Your part lies across the front of a machine frame, under the control box, and does two jobs: it carries the box's front end and holds back two struts.

Datum is the bar's middle, on its underside. It rests on two side plates, 12 mm thick, at 223 mm left and right, and on two struts, 20 mm wide, at 80 mm left and right. On top lie two bearers, 30 mm wide, at 150 mm left and right; their undersides are 25 mm up, and their front ends lie 7.5 mm ahead of the middle.

The box weighs about 12 kg, half of it here. One strut can pull forward with 400 N. The top must be flat for the bearers and free of screw heads. Cement splashes are normal. 30 a year.

The strut's pull governs. Between side plates 446 mm apart, 400 N at one strut bends the bar with 400 x 143 x 303 / 446 = 38,900 N mm. A 25 mm square section, less its screw hole and counterbore, has 2,511 mm³: 15 MPa, and about 0.25 mm of give. Square bar also fills the 25 mm between underside and bearers with no machining on its faces.

So it is sawn from aluminium 6061-T6 and drilled from the top only. Four M6 screws go down through it into side plates and struts, in counterbores 6.5 mm deep, so their heads lie below the surface.

The bearers get two blind M6 threads. These stand 2.5 mm behind the bar's middle, which puts them 10 mm in from the bearers' ends. The bar is 510 mm long and runs past the side plates at both ends.

CAD program (CadQuery, mm):

```python
"""Front bar."""

import cadquery as cq

SIDES = (1, -1)
PITCH = {3: 0.5, 4: 0.7, 5: 0.8, 6: 1, 8: 1.25, 10: 1.5}
CLEARANCE = {3: 3.4, 4: 4.5, 5: 5.5, 6: 6.6, 8: 9, 10: 11}
COUNTERBORE = {4: 8, 5: 10, 6: 11, 8: 18}
SIDE_X = 223
STRUT_X = 80
BAR, BAR_Y, BAR_X = 25, 160, 255
BEARER_X = 150
BEARER_BOLT = 175


def both(*points):
    """Each point and its mirror image across the first axis' zero."""
    return [(s * p[0], *p[1:]) for p in points for s in SIDES]


size = 6
depth = 13.5
sides = both((SIDE_X, 0), (STRUT_X, 0))
bearers = both((BEARER_X, BEARER_BOLT - BAR_Y - BAR / 2))

result = (
    cq.Workplane("XY")
    .box(2 * BAR_X, BAR, BAR, centered=(True, True, False))
    .copyWorkplane(cq.Workplane("XY", origin=(0, 0, BAR)))
    .pushPoints(sides)
    .cboreHole(CLEARANCE[size], COUNTERBORE[size], size + 0.5)
    .copyWorkplane(cq.Workplane("XY", origin=(0, 0, BAR)))
    .pushPoints(bearers)
    .hole(size, depth)
    .copyWorkplane(cq.Workplane("XY", origin=(0, 0, BAR)))
    .pushPoints(bearers)
    .hole(size - PITCH[size], depth + 3 * PITCH[size])
)
```
